On a robot's wrist axle a hardened gear runs free between two stops, and it pushes sideways with up to 600 N. Each stop needs a wearing piece, and one design should serve both.

The axle is 12 mm there. Along it, from the wrist's centre: a 16 mm shoulder at 12 mm, the gear's inner face at 15, its outer face at 46, and at 49 a ball bearing 12 × 32 × 10, whose inner ring is about 18 mm across. The gear's faces are flat from 17 mm outward, to 21.6 mm on the inner side and to 20 mm on the outer, where a key's seat begins.

Gear and axle turn against each other at up to 130 rpm, in oil. Total end play is 0.03 mm. 1,600 pieces a year.

Both gaps are 3 mm, so one collar fits either end, turned round. Steel on steel would scuff at this load; phosphor bronze against the hardened gear runs well in oil at 0.12 m/s.

The running face is 20 mm across, within the gear's flat. With its edge chamfer it touches from 17 to 19.4 mm, or 69 mm². That makes 600 / 69 = 9 MPa at worst.

The other side must rest on the bearing's inner ring without brushing the outer one or the cage, so the last millimetre steps down to 17 mm. The same step sits squarely on the axle's 16 mm shoulder. The bore is 12.2 mm and slides over the axle freely. The piece is turned in one go from bar; its 3 mm length is the size to hold, because the end play depends on it.

The part in FreeCAD (millimetres):

```python
"""Thrust collar. z = 0 is the running face, which meets the gear; the step is at the +z end."""

import math
import FreeCAD as App
import Part
from FreeCAD import Vector

EDGE = 0.3
JOURNAL = 12
THRUST = (20, 3)


def chamfered(profile):
    """The corners of a half section; a third number on a corner is its chamfer."""
    points = []
    for k, corner in enumerate(profile):
        if len(corner) == 2:
            points.append(corner)
            continue
        for other in (profile[k - 1], profile[(k + 1) % len(profile)]):
            share = corner[2] / math.dist(corner[:2], other[:2])
            points.append((corner[0] + (other[0] - corner[0]) * share, corner[1] + (other[1] - corner[1]) * share))
    return points


def turned(profile):
    """Revolves a half section about the z axis."""
    points = [Vector(r, 0, z) for r, z in chamfered(profile)]
    half = Part.Face(Part.makePolygon(points + points[:1]))
    return half.revolve(Vector(0, 0, 0), Vector(0, 0, 1), 360)


def thrust_collar_profile():
    bore = JOURNAL / 2 + 0.1
    return [(bore, 0), (THRUST[0] / 2, 0, EDGE), (THRUST[0] / 2, THRUST[1] - 1), (8.5, THRUST[1] - 1), (8.5, THRUST[1]), (bore, THRUST[1], EDGE)]


collar = turned(thrust_collar_profile())

result = collar
Part.show(result)
```
